- Tells two optical switches where a gripper's slide stands.
- Datum: the slide's seat for this part, above the carriage's middle; x across, y forwards, z up.
- Seat: a groove 13.8 mm wide along x, with four M2 screws at x ±6, y ±4. The carriage below is 17 mm wide.
- Switches: 3 mm slots along y, centred on x = 16.5, open at the top; tops at z = −4, slot floors at z = −7.5. Beams cross at y = −5.25 ("held") and y = 1.25 ("open").
- The slide moves backwards from 0 to 6.5 mm.
- "Held" must see light at 1.5 mm back, within 1 mm either way, and nowhere else. "Open" sees light only over the last millimetre or so.
- No load but its own inertia. Clean room.
- 200 a year.

Both signals come from one vane, bent down from a flat foot. Sheet 0.5 mm thick leaves 1.25 mm each side in the switch slots, and the vane ends 0.5 mm above their floors.

The foot is 13.5 mm wide, so it fits the groove with 0.15 mm a side and can't turn on its screws. The vane has the same width, and that sets the signals. Its front edge, at y = 6.75, passes the "open" beam after 5.5 mm of travel.

A slit 1.4 mm wide is centred at y = −3.75. It meets the "held" beam at 1.5 mm back and passes light from 0.8 to 2.2 mm. At 0 the 2.3 mm of vane behind the slit covers that beam; at 6.5 mm the vane ahead of it does.

Laser cutting gives outline, holes and slit in one go, and a single bend finishes the shape. Stainless 304 needs no coating that could flake.

CAD program (FreeCAD, mm):

```python
"""Flag."""

import math

import FreeCAD as App
import Part
from FreeCAD import Vector

CLEAR = {1.6: 1.8, 2: 2.2, 2.5: 2.7, 3: 3.2}
RAIL_X = 21
CARRIAGE_W = 17
CARRIAGE_PITCH = (12, 8)
FLAG_T = 0.5
FLAG_W = 13.5
FLAG_Z = 16.5
FLAG_R = 0.5
VANE_X, VANE_Z, SLIT_W, SLIT_Z, SLIT_FROM_EDGE = 37.5, 9.5, 1.4, (10.5, 13.5), 3
SLIT_Y = SLIT_FROM_EDGE - FLAG_W / 2


def both(points):
    """Points and their mirror images across the centre line."""
    return [(side * x, y) for x, y in points for side in (1, -1)]


CARRIAGE_HOLES = both([(CARRIAGE_PITCH[0] / 2, side * CARRIAGE_PITCH[1] / 2) for side in (1, -1)])


def bent_leg(root, t, drop):
    """Section of a sheet, lying on z = 0, that bends down from x = root with an inner radius of t."""
    c = math.sqrt(0.5)
    top, bottom = Vector(root, 0, t), Vector(root, 0, 0)
    outer, inner = Vector(root + 2 * t, 0, -t), Vector(root + t, 0, -t)
    outer_end, inner_end = Vector(root + 2 * t, 0, -drop), Vector(root + t, 0, -drop)
    return Part.Face(Part.Wire([
        Part.Arc(top, Vector(root + 2 * t * c, 0, -t + 2 * t * c), outer).toShape(),
        Part.LineSegment(outer, outer_end).toShape(),
        Part.LineSegment(outer_end, inner_end).toShape(),
        Part.LineSegment(inner_end, inner).toShape(),
        Part.Arc(inner, Vector(root + t * c, 0, -t + t * c), bottom).toShape(),
        Part.LineSegment(bottom, top).toShape(),
    ]))


VANE_ROOT, VANE_DROP = VANE_X - RAIL_X - 1.5 * FLAG_T, FLAG_Z - VANE_Z


def flag_outline(end=VANE_ROOT):
    """The flag's flat part, about the carriage's middle and out to x = end."""
    x, y, r = -CARRIAGE_W / 2, FLAG_W / 2, FLAG_R
    m = r * (1 - math.sqrt(0.5))
    p1, p2 = Vector(x + r, -y, 0), Vector(end, -y, 0)
    p3, p4 = Vector(end, y, 0), Vector(x + r, y, 0)
    p5, p6 = Vector(x, y - r, 0), Vector(x, r - y, 0)
    outline = Part.Face(Part.Wire([
        Part.LineSegment(p1, p2).toShape(),
        Part.LineSegment(p2, p3).toShape(),
        Part.LineSegment(p3, p4).toShape(),
        Part.Arc(p4, Vector(x + m, y - m, 0), p5).toShape(),
        Part.LineSegment(p5, p6).toShape(),
        Part.Arc(p6, Vector(x + m, m - y, 0), p1).toShape(),
    ]))
    for hx, hy in CARRIAGE_HOLES:
        circle = Part.makeCircle(CLEAR[2] / 2, Vector(hx, hy, 0))
        outline = outline.cut(Part.Face(Part.Wire([circle])))
    return outline.Faces[0]


flag = flag_outline().extrude(Vector(0, 0, FLAG_T))
leg = bent_leg(VANE_ROOT, FLAG_T, VANE_DROP).translated(Vector(0, -FLAG_W / 2, 0))
flag = flag.fuse(leg.extrude(Vector(0, FLAG_W, 0))).removeSplitter()
# lights the "held" switch only from 0.8 to 2.2 mm back
slit = Part.makeBox(2 * FLAG_T, SLIT_W, SLIT_Z[1] - SLIT_Z[0],
                    Vector(VANE_X - RAIL_X - FLAG_T, SLIT_Y - SLIT_W / 2, SLIT_Z[0] - FLAG_Z))
flag = flag.cut(slit)

result = flag
Part.show(result)
```
